The motor of a belt-driven mixer sits on a mount that swings to tension the belt, and two of these lugs carry the hinge. Each stands on a flat steel deck and holds an M10 hinge bolt, level and 75 mm above the deck's top face. The mount's ear, 30 mm wide, lies flat against one side of the lug and must turn freely there. The belt pulls up to 400 N upward on the more heavily loaded lug, and the motor shakes it all the time. It sits under a cover, in damp air. At two a machine, 1,000 are needed a year.

Strength hardly matters here. Through the 11 mm hole a 4 mm plate still has about 89 mm² of section, so 400 N makes 4.5 MPa. What counts is that the hinge line stays put while the motor shakes, and that comes from the foot.

So the lug is a flat laser-cut piece of mild steel that widens from 30 mm at the top, as wide as the ear, to 50 mm at the deck, where it is welded. The hole gives the M10 bolt 1 mm of room, and 9.5 mm of metal stands above it. The two top corners are rounded to 10 mm. With no bend, the piece can be welded on either way round.

The part in CadQuery (millimetres):

```python
"""Hinge lug. The origin is on the hinge bolt's axis and y points up, so the deck's top face is at y = -75."""

import cadquery as cq

MOTOR_PLATE_T = 4
PIVOT_Z = 295
PIVOT_W = 30
HINGE_LUG_W = 50
DECK_Z = 220
M10 = 11

result = (
    cq.Workplane("XY")
    .polyline([(side * w / 2, y) for side, w, y in ((-1, HINGE_LUG_W, DECK_Z - PIVOT_Z), (1, HINGE_LUG_W, DECK_Z - PIVOT_Z),
                                                    (1, PIVOT_W, PIVOT_W / 2), (-1, PIVOT_W, PIVOT_W / 2))])
    .close()
    .extrude(MOTOR_PLATE_T)
    .edges("|Z").edges(">Y").fillet(10)
    .faces(">Z").workplane(origin=(0, 0, 0))
    .hole(M10)
)
```
